The lower arm of the right rear wheel on a 1:6 buggy. Origin: the inner hinge pin's axis at the rear axle line; x outward, y rearward.

- Inner pin, 5.95 mm: the arm bears on it only between y = -26 and -10.
- At y = 30 an M6 right-hand adjuster screws into the arm, its face at x = 32. It sets up to 2° of toe either way, and the pin stays put. The adjuster's inner end screws into an eye on the same pin.
- Wheel upright: 34 mm wide, centred on y = 0, on a 5.95 mm pin at x = 107.5. The clips allow 62 mm overall.
- Damper eye: 10 mm wide, on a 7 mm bush 10.4 mm long with a 4.3 mm bore, at (77, 22). Its 24.6 mm spring seat leans inward over the arm.
- Landing: 200 N up at the wheel, about 280 N down from the damper. Full drive: 81 N forward.

Wet, gritty. 2,000 a year.

Toe adjustment turns the whole arm a little on a fixed pin, so a plain long bore would bind. The 16 mm bearing tube is therefore waisted: 6.1 mm over a 3 mm land, then opening at 2° to both ends.

Load runs from the outer fork to the damper, and from there to two supports 48 mm apart. The plan follows that: a wide fork, a broad middle round the damper slot, and two legs inward. Bending outboard of the damper is only 200 × 30.5 = 6,100 N mm. Inboard it is more: the damper stands at y = 22, so the rear support carries (280 × 40 − 200 × 18) / 48 = 158 N, which at x = 59 bends the leg by up to 158 × 59 = 9,300 N mm. Hollowed within the arm's 8 mm, the leg would have about 49 mm³ there, which makes 190 MPa, and wet PA6-GF30 breaks at about 110 MPa. The bending grows as far as the outer end of the damper's slot, to at most 158 × 84.5 = 13,400 N mm, and the hollow strip behind the slot would have about 59 mm³ there: 230 MPa. So two walls reach 6 mm further down, from the adjuster's socket past the damper's screw to the fork: about 165 mm³ and 56 MPa at x = 59, 170 mm³ and 79 MPa at the slot's end. The rear one follows the leg's rear edge. The front one runs straight through the leg's hollow, because a wall along the hollow's front edge would have to step aside at the slot and would carry little there. Past the slot both turn forward, since the strip's bending leaves there as a twist. Only the ground lies under them, 27 mm below as the car stands.

It is injection moulded in PA6-GF30, 8 mm thick and 14 mm at the two deep walls, hollowed from below to a 3 mm skin. Side cores make the bores. The adjuster's socket is an 11.5 mm round, tapped M6 in a jig.

The fork leaves 34.4 mm for the upright. The damper's slot is 10.4 mm wide, with a fore-and-aft hole for a 38 mm tapping screw. A 1.5 mm relief beside it clears the spring seat in droop, and leaves 1.5 mm of skin over the hollow there.

CAD program (build123d, mm):

```python
"""Right rear arm. The left one is drawn with x outward and then mirrored, so in the result outward is -x."""

from math import hypot, radians, tan
from build123d import *

DRAFT = 1
RIB = 3
ARM = 8
PILOT = 3.4
CLEAR = 4.4
PITCH = {3: 0.5, 4: 0.7, 5: 0.8, 6: 1, 12: 1, 18: 1}
PIN_HOLE = 6.1
PIN_TUBE = 12
OUTER_SPAN = 62
END_PLAY = 0.2
REAR_PIN = (43, 46)
OUTER_PIN = (150, 36)
REAR_FRONT = -26
UPRIGHT_HALF = 17
REAR_DAMPER_Y = 22
REAR_DAMPER_AT = 77
TOE_Y = 30
TOE_SOCKET = 32
TOE_RANGE = 2
EYE_WIDE = 10
X = Vector(1, 0, 0)
SIDES = {1: "left", -1: "right"}
SUBTRACT = Mode.SUBTRACT


def reach(a, b):
    return hypot(*(q - p for p, q in zip(a, b)))


def rounded(corners, closed=True):
    """Lines through corners, given as (point, radius), with an arc at each that has a radius."""
    ends = []
    for k, (corner, radius) in enumerate(corners):
        a, b = ((corners[j % len(corners)][0] - corner).normalized() for j in (k - 1, k + 1)) if radius else (X, X)
        leg = radius / tan(radians(a.get_angle(b)) / 2) if radius else 0
        ends.append((corner + a * leg, -a, corner + b * leg))
    edges = []
    for k, (start, way, end) in enumerate(ends):
        if k or closed:
            edges.append(Edge.make_line(ends[k - 1][2], start))
        if corners[k][1]:
            edges.append(Edge.make_tangent_arc(start, way, end))
    return Wire(edges)


def outline(corners):
    """A face through corners (x, y) or (x, y, radius)."""
    if sum(a[0] * b[1] - a[1] * b[0] for a, b in zip(corners, [*corners[1:], corners[0]])) < 0:
        corners = corners[::-1]
    return Face(rounded([(Vector(*c[:2]), c[2] if len(c) > 2 else 0) for c in corners]))


def oblong(x0, y0, x1, y1, *radius):
    return outline([(x0, y0, *radius), (x1, y0, *radius), (x1, y1, *radius), (x0, y1, *radius)])


def prism(face, start, end, plane=Plane.XY, taper=0, mode=Mode.ADD):
    """The face drawn from start to end along the plane's normal, narrowing by taper."""
    extrude(plane.offset(start) * face, abs(end - start), plane.z_dir * (1 if end > start else -1), taper=taper, mode=mode)


def slab(face, thick, plane=Plane.XY):
    """A plate about its parting line, drafted both ways."""
    for way in (1, -1):
        prism(face, 0, way * thick / 2, plane, DRAFT)


def rod(a, b, d, end_d=None, mode=Mode.ADD):
    a, b = Vector(a), Vector(b)
    plane, length = Plane(a, z_dir=b - a), (b - a).length
    add(Solid.make_cone(d / 2, end_d / 2, length, plane) if end_d else Solid.make_cylinder(d / 2, length, plane), mode=mode)


def hole(a, b, d, end_d=None):
    rod(a, b, d, end_d, SUBTRACT)


def tapped(at, way, d, depth):
    """A blind thread, with the drilled hole under it."""
    at, core = Vector(at), d - PITCH[d]
    hole(at, at + way * depth, d)
    hole(at, at + way * (depth + 2 * PITCH[d]), core)


def channel(corners):
    """The hollow in an arm's underside."""
    prism(outline([(*c, 1) for c in corners]), -ARM / 2, ARM / 2 - RIB, taper=DRAFT, mode=SUBTRACT)


DAMPER_FOOT_SCREW = 38


def damper_pivot(x, y, head, screw=DAMPER_FOOT_SCREW):
    """A boss on the arm's rear edge, and the holes for the screw through the damper's foot."""
    rod((x, y + EYE_WIDE / 2 + 1, 0), (x, head, 0), 8.6)
    hole((x, y, 0), (x, head, 0), CLEAR)
    hole((x, y, 0), (x, head - screw - 1, 0), PILOT)


REAR_ARM = reach(REAR_PIN, OUTER_PIN)
REAR_TUBE_END = -10
TOE_THREAD = 13
REAR_PIVOT_HEAD = 42
WALL_DROP = 6  # how far the two deep walls reach below the arm


def waisted(start, end):
    """A hinge pin's bore along y that widens from a short land to both ends, so that the arm can take TOE_RANGE of toe."""
    middle, half = (start + end) / 2, (end - start) / 2
    hole((0, start, 0), (0, end, 0), PIN_HOLE)
    for way in (1, -1):
        hole((0, middle + way * 1.5, 0), (0, middle + way * half, 0), PIN_HOLE, PIN_HOLE + 2 * (half - 1.5) * tan(radians(TOE_RANGE)))


def make_left_rear_arm():
    ear, fork = OUTER_SPAN / 2, UPRIGHT_HALF + END_PLAY
    corners = [(0, REAR_FRONT + 1), (14, REAR_FRONT + 1, 8), (38, -9, 14), (69, -9, 14), (93, 1 - ear, 8), (REAR_ARM, 1 - ear), (REAR_ARM, -fork - 1), (95, -fork - 1, 3), (95, fork + 1, 3), (REAR_ARM, fork + 1), (REAR_ARM, ear - 1), (94, ear - 1), (85, 37, 5), (TOE_SOCKET + 2, 35), (TOE_SOCKET + 2, 17, 6), (10, -11, 4), (0, -11)]
    hollow = [(7, -23), (13, -23), (37, -7), (70, -7), (94, -28), (101, -28), (101, -20.5), (93, -20.5), (93, 20.5), (101, 20.5), (101, 28), (93, 28), (84.5, 34.5), (81.5, 34.5), (81.5, 29.5), (87, 29.5), (87, 14.5), (81, 14.5), (81, 1),
              (73, 1), (73, 14.5), (61, 14.5), (61, -2), (30, -2), (45, 21), (62, 21), (62, 29.5), (72.5, 29.5), (72.5, 34), (50, 33.5), (50, 24), (36, 24), (36, 16), (11, -13), (7, -13)]
    slot = oblong(REAR_DAMPER_AT - 13, REAR_DAMPER_Y - EYE_WIDE / 2 - END_PLAY, REAR_DAMPER_AT + 7.5, REAR_DAMPER_Y + EYE_WIDE / 2 + END_PLAY, 1)
    relief = oblong(REAR_DAMPER_AT - 22, REAR_DAMPER_Y - 9, REAR_DAMPER_AT - 9, REAR_DAMPER_Y + 9, 3)  # for the spring's seat in droop
    # Two walls carry a landing's bending from the adjuster's socket past the damper's screw, and turn forward between slot and fork
    walls = [[(40, 27.4), (84.8, 27.4, 1), (84.8, 10), (87.3, 10), (87.3, 29.9, 3), (40, 29.9)],
             [(40, 32.3), (84.2, 34.1, 2.5), (92.2, 27.9, 1.5), (92.2, 10), (94.7, 10), (94.7, 29.1, 4), (85, 36.6, 5), (40, 34.8)]]
    with BuildPart() as part:
        slab(outline(corners), ARM)
        prism(relief, ARM / 2, ARM / 2 - RIB / 2, taper=DRAFT, mode=SUBTRACT)
        for window in (slot, outline([(34, 0, 2), (59, 0, 2), (59, 19, 3), (46, 19, 4)])):
            for way in (1, -1):
                prism(window, way * ARM / 2, 0, taper=DRAFT, mode=SUBTRACT)
        channel(hollow)
        for wall in walls:
            prism(outline(wall), ARM / 2 - RIB + 0.5, -ARM / 2 - WALL_DROP, taper=DRAFT)  # rooted 0.5 in the skin
        rod((0, REAR_FRONT, 0), (0, REAR_TUBE_END, 0), PIN_TUBE)
        rod((TOE_SOCKET, TOE_Y, 0), (TOE_SOCKET + 17.5, TOE_Y, 0), 11.5)
        for side in SIDES:
            rod((REAR_ARM, side * fork, 0), (REAR_ARM, side * ear, 0), PIN_TUBE)
        damper_pivot(REAR_DAMPER_AT, REAR_DAMPER_Y, REAR_PIVOT_HEAD)
        waisted(REAR_FRONT, REAR_TUBE_END)
        hole((REAR_ARM, -ear, 0), (REAR_ARM, ear, 0), PIN_HOLE)
        tapped((TOE_SOCKET, TOE_Y, 0), X, 6, TOE_THREAD + 1)
    return part.part


piece = make_left_rear_arm()
plane = Plane.YZ

with BuildPart() as part:
    add(piece.mirror(plane))

result = part.part
```
